This is the body of the powder chamber on a hand-held dental air polisher; everything else hangs on it. Datum: the chamber's centre, z up towards the cap.

A cap ring screws on with M46 × 1.5, threaded from z 1.1 to 8. The rim, at z 8.5, must catch a window's lip, 39.6 mm across outside, and give an O-ring a flat seat at 43 mm diameter. Two tubes, 17 and 16.5 mm across, screw in on opposite sides by M12 × 0.5 stubs 4 mm long, the last 1 mm before the shoulder being a plain relief. Their axes drop 22° below the centre plane, and their shoulders seat 22 mm from the centre.

Leave at least 13 cm³ below the centre plane, and keep clear of everything within 17 mm of the centre. Air is at 0.5 MPa, 0.75 on test; one tube can bend its port with 5.2 Nm. Expect damp bicarbonate and the odd 135 °C autoclave. Stay under 50 g. 3,000 a year.

The 50 g limit picks the metal: about 15 cm³ is 41 g in aluminium 6061 and 121 g in steel. The bowl is turned from bar, its ports are milled and tapped, and it is bead-blasted and anodised all over against the damp powder.

Inside it is a half sphere of 19.25 mm radius with a 12 mm flat floor, so powder finds no corner. That gives 14.9 cm³ below the centre plane.

Each port has a flat counterbored seat, 0.2 mm wider than its tube, which takes the bending. At the hole's edge the sphere leaves 22 − 18.3 = 3.7 mm for thread. The stub's relief takes 1 mm of that, so 2.7 mm engages, nearly all of the stub's 3 mm of thread.

The cap's thread ends in a relief 2.5 mm wide and 44 mm across. The wall there is the thinnest round the side, 2.75 mm, and at 0.75 MPa it sees 0.75 × 38.5 / (2 × 2.75) = 5 MPa. The rim is flat from 38.5 to 44.2 mm, under both lip and O-ring.

The model, in CadQuery:

```python
"""Bowl."""

from math import cos, radians, sin, sqrt
import cadquery as cq

EDGE = 0.2
DROOP = 22
BOWL_D, BOWL_DEPTH, BOWL_SHOULDER, SEAT = 48, 21.5, 0.5, 22  # SEAT: from the centre to each branch's shoulder
BOWL_BASE_D, BOWL_BASE, BOWL_BASE_R, BOWL_WAIST, BOWL_SIDE_R = 24.6, -19, 32, -1.5, 19  # a flatter base blends into the side
CHAMBER_D, FLOOR_D, RIM = 38.5, 12, 8.5
CAP_THREAD = 46
CAP_RELIEF = 2.5
STEM_D = 17
NECK_D = 16.5
THREAD = 12

BOWL_FLOOR = -sqrt(CHAMBER_D**2 - FLOOR_D**2) / 2
PORTS = [(-1, NECK_D + EDGE), (1, STEM_D + EDGE)]  # side along x, seat diameter

bowl = (
    cq.Workplane("XZ")
    .moveTo(0, -BOWL_DEPTH)
    .radiusArc((BOWL_BASE_D / 2, BOWL_BASE), -BOWL_BASE_R)
    .radiusArc((BOWL_D / 2, BOWL_WAIST), -BOWL_SIDE_R)
    .lineTo(BOWL_D / 2, BOWL_SHOULDER)
    .lineTo(CAP_THREAD / 2, BOWL_SHOULDER)
    .lineTo(CAP_THREAD / 2, RIM - 0.9)
    .lineTo(CAP_THREAD / 2 - 0.9, RIM)
    .lineTo(0, RIM)
    .close()
    .revolve(360, (0, 0), (0, 1))
)

bore = (
    cq.Workplane("XZ")
    .moveTo(0, BOWL_FLOOR)
    .lineTo(FLOOR_D / 2, BOWL_FLOOR)
    .radiusArc((CHAMBER_D / 2, 0), -CHAMBER_D / 2)
    .lineTo(CHAMBER_D / 2, RIM)
    .lineTo(0, RIM)
    .close()
    .revolve(360, (0, 0), (0, 1))
)

# Outside groove at the foot of the cap thread
groove = (
    cq.Workplane("XY", origin=(0, 0, BOWL_SHOULDER))
    .circle(CAP_THREAD)
    .circle(CAP_THREAD / 2 - 1)
    .extrude(CAP_RELIEF)
)

bowl = bowl.cut(bore).cut(groove)

for side, seat_d in PORTS:
    # z runs out along the branch
    port = cq.Workplane(
        cq.Plane(
            origin=(0, 0, 0),
            xDir=(0, 1, 0),
            normal=(side * cos(radians(DROOP)), 0, -sin(radians(DROOP))),
        )
    )
    hole = port.workplane(offset=BOWL_D / 4).circle(THREAD / 2).extrude(BOWL_D / 4)
    seat = port.workplane(offset=SEAT).circle(seat_d / 2).extrude(BOWL_D / 4)
    bowl = bowl.cut(hole).cut(seat)

result = bowl
```
